In a shelf-carrying vehicle this part joins two drive wheels and the rear caster, so that all stay on an uneven floor. Datum: floor midway between the wheels, X forward, Z up. It swings ±2.2° on a 20 mm pin across X -180, Z 58, in bushes of 24 mm outside diameter whose 2 mm flanges run beside a block 91.6 mm wide. Each wheel's housing has a face at X 52, with M8 threads at Y ±176 and ±214, Z 77 and 103, and 6 mm dowels between them. The wheels' gearboxes reach in to Y ±72 with their bolt heads, and the motors behind them to Y ±81. The caster's M16 stem, 35 mm long, stands at X -320 on a seat at Z 90. A link's 16 mm bush sits at X 100, Z 96, between plates 30 mm apart. Rubber stops at X 69 end at Z 50 and 124. A camera cone, 90 mm across at Z 60, passes up through the middle. Loads: 1.8 kN up at each wheel (X 0, Y ±265), 3.1 kN at the caster, 1.3 kN down at the link. 15,000 a year.

Wheels, caster, pin and link all pull on one body that must leave its middle free, so I make it a closed frame round the cone and the block. At 15,000 a year a permanent mould pays, and A356 casts well in it. The flat top at Z 114 is the parting, and the sides draft down from it.

The cross-beam is Z 60 to 114, which leaves 10 mm to each rubber stop; at the stops' far edge, 259 mm from the pin, 2.2° uses just that. A wheel's 1.8 kN, 195 mm out from the frame's side, bends the beam to about 22 MPa. Where the housings bolt on, it is milled to 28 mm thick.

The cheeks are milled 96 mm apart, so the bush flanges run 0.2 mm clear of the block on each side. They reach down to Z 36 to surround the pin. At the caster a pocket in the top leaves a 10 mm plate, so that the short stem still takes its washer and nut. Bushes and dowels get reamed bores.

The part in FreeCAD (millimetres):

```python
"""Rocker."""

import math
import FreeCAD as App
import Part
from FreeCAD import Vector

CLEAR = {5: 5.5, 8: 9, 16: 16.5}
XY = App.Placement()
XZ = App.Placement(Vector(), App.Rotation(Vector(1, 0, 0), 90))
YZ = App.Placement(Vector(), App.Rotation(Vector(1, 1, 1), 120))


def slope(degrees):
    return math.tan(math.radians(degrees))


def pair(x, y):
    return [(x, y), (x, -y)]


HALF_WIDTH = 306
TOP = 290
WHEEL_D = 180
AXLE_Z = WHEEL_D / 2
FOOT_BOLT_Z, BOLT_ROWS = 13, (176, 214)
CASTER_X = 320
CASTER_TOP = 90
CASTER_PLATE = 10
CASTER_SEATS = (76, 48)
PIVOT_X = -180
PIVOT_Z = 58
BUSH_D = 24
ROCKER_Z, BEAM_X, BEAM_HALF, BEAM_SEAT, CHEEK_Y, CHEEK_SEAT = (60, 114), (52, 80), 228, 148, (48, 78), (-208, -78)
LINK_X = 100
LINK_Z = (58, 96)
LINK_BUSH_D = 16
EYE_R = 14
EYE_HALF = 14
BUFFER_X = 69
BEAM_DOWELS = [(s * y, AXLE_Z) for s in (1, -1) for y in BOLT_ROWS]
BEAM_BOLTS = [(y, z + s * FOOT_BOLT_Z) for y, z in BEAM_DOWELS for s in (1, -1)]
ROCKER_CLAMPS = (pair(BUFFER_X, 110) + pair(-262, 26), CLEAR[5], ROCKER_Z, XY)  # they hold the casting while it is milled
ROCKER_HOLES = [
    ([(-CASTER_X, 0)], CLEAR[16], (CASTER_TOP, CASTER_TOP + CASTER_PLATE), XY),
    ([(PIVOT_X, PIVOT_Z)], BUSH_D, (CHEEK_Y[1], -CHEEK_Y[1]), XZ),
    ([(LINK_X, LINK_Z[1])], LINK_BUSH_D, (EYE_HALF, -EYE_HALF), XZ),
    (BEAM_BOLTS, CLEAR[8], BEAM_X[::-1], YZ),
    (BEAM_DOWELS, 6.03, BEAM_X[::-1], YZ),
]


def block(xs, ys, zs, r):
    """A rectangle with rounded corners at the first level, extruded to the second."""
    (x0, x1), (y0, y1) = sorted(xs), sorted(ys)
    base = figure([(x0, y0, r), (x1, y0, r), (x1, y1, r), (x0, y1, r)], zs[0])
    return Part.Face(base).extrude(Vector(0, 0, zs[1] - zs[0]))


def boss(at, d, zs, draft=0, on=XY):
    """Round bosses of diameter d at the first level, narrowing by their draft toward the second."""
    high = abs(zs[1] - zs[0])
    way = on.Rotation.multVec(Vector(0, 0, math.copysign(1, zs[1] - zs[0])))
    bosses = []
    for x, y in at:
        foot = on.multVec(Vector(x, y, zs[0]))
        if draft:
            bosses.append(Part.makeCone(d / 2, d / 2 - high * slope(draft), high, foot, way))
        else:
            bosses.append(Part.makeCylinder(d / 2, high, foot, way))
    return bosses


def figure(corners, z=0, inset=0):
    """The wire of a counterclockwise polygon; a corner's third number rounds it, and the inset moves a rounded outline inward."""
    points = [Vector(c[0], c[1], z) for c in corners]
    turns = []
    for i, corner in enumerate(corners):
        p = points[i]
        if len(corner) < 3:
            turns.append([p])
            continue
        r = corner[2]
        a = (points[i - 1] - p).normalize()
        b = (points[(i + 1) % len(points)] - p).normalize()
        half = a.getAngle(b) / 2
        inward = (a + b).normalize()
        centre = p + inward * (r / math.sin(half))
        setback = r / math.tan(half)
        convex = b.cross(a).z > 0
        scale = (r - inset if convex else r + inset) / r
        arc = (p + a * setback, centre - inward * r, p + b * setback)
        turns.append([centre + (q - centre) * scale for q in arc])
    edges = []
    for i, turn in enumerate(turns):
        edges.append(Part.LineSegment(turns[i - 1][-1], turn[0]).toShape())
        if len(turn) == 3:
            edges.append(Part.Arc(*turn).toShape())
    return Part.Wire(edges)


def drafted(corners, top, depth, draft):
    """A rounded outline at the top, going down by the depth and narrowing by its draft."""
    return Part.makeLoft([figure(corners, top), figure(corners, top - depth, depth * slope(draft))], True, True)


def drilled(*patterns):
    return [hole for at, d, zs, on in patterns for hole in boss(at, d, zs, on=on)]


def span(size, middle=0):
    return middle - size / 2, middle + size / 2


def rocker_casting():
    """A closed frame round the camera cone and the pivot block, with the drives' beam and the link's nose in front and the caster's tail behind."""
    (under, top), (back, front), nose, tail, low = ROCKER_Z, (BEAM_X[0] - 3, BEAM_X[1] + 3), LINK_X + EYE_R + 2, -CASTER_X - 43, PIVOT_Z - 22
    outside = [(nose, EYE_HALF, 3), (front, EYE_HALF, 2), (front, BEAM_HALF, 4), (back, BEAM_HALF, 4), (back, 70, 8), (-58, 70, 30), (-80, CHEEK_Y[1], 30),
               (PIVOT_X - 22, CHEEK_Y[1], 16), (PIVOT_X - 48, 50, 30), (tail, 42, 36)]
    window = [(back, 52, 18), (-86, 52, 12), (-100, CHEEK_Y[0] - 3.5, 12), (CHEEK_SEAT[0] - 4, CHEEK_Y[0] - 3.5, 12)]
    side = [(nose + 5, LINK_Z[1] - EYE_R - 4), (front + 0.5, LINK_Z[1] - EYE_R - 4), (front - 0.5, under), (PIVOT_X + 42, under, 20), (PIVOT_X + 14, low, 20), (PIVOT_X - 14, low, 20),
            (PIVOT_X - 60, CASTER_TOP - 1.5, 20), (tail - 5, CASTER_TOP - 1.5), (tail - 5, 0), (nose + 5, 0)]
    whole = lambda half: half + [(x, -y, r) for x, y, r in half[::-1]]
    rocker = drafted(whole(outside), top, top - low + 1, 1.5)
    rocker = rocker.cut(drafted(whole(window), top, top - low + 1, -1.5))
    below = Part.Face(figure(side, -HALF_WIDTH)).extrude(Vector(0, 0, 2 * HALF_WIDTH))
    rocker = rocker.cut(below.transformed(XZ.toMatrix()))
    return rocker.cut(boss([(-CASTER_X, 0)], CASTER_SEATS[1], (top, CASTER_TOP + CASTER_PLATE), 5))


rocker = rocker_casting()
seats = []
for s in (1, -1):
    for xs in ((BEAM_X[0] - 20, BEAM_X[0]), (BEAM_X[1], BEAM_X[1] + 20)):
        seats.append(block(xs, (s * BEAM_SEAT, s * HALF_WIDTH), (0, TOP), 8))
seats.append(block(CHEEK_SEAT, span(2 * CHEEK_Y[0]), (0, TOP), 8))
seats += boss([(-CASTER_X, 0)], CASTER_SEATS[0], (CASTER_TOP, 0))
for seat in seats:
    rocker = rocker.cut(seat)
for hole in drilled(ROCKER_CLAMPS, *ROCKER_HOLES):
    rocker = rocker.cut(hole)

result = rocker.removeSplitter()
Part.show(result)
```
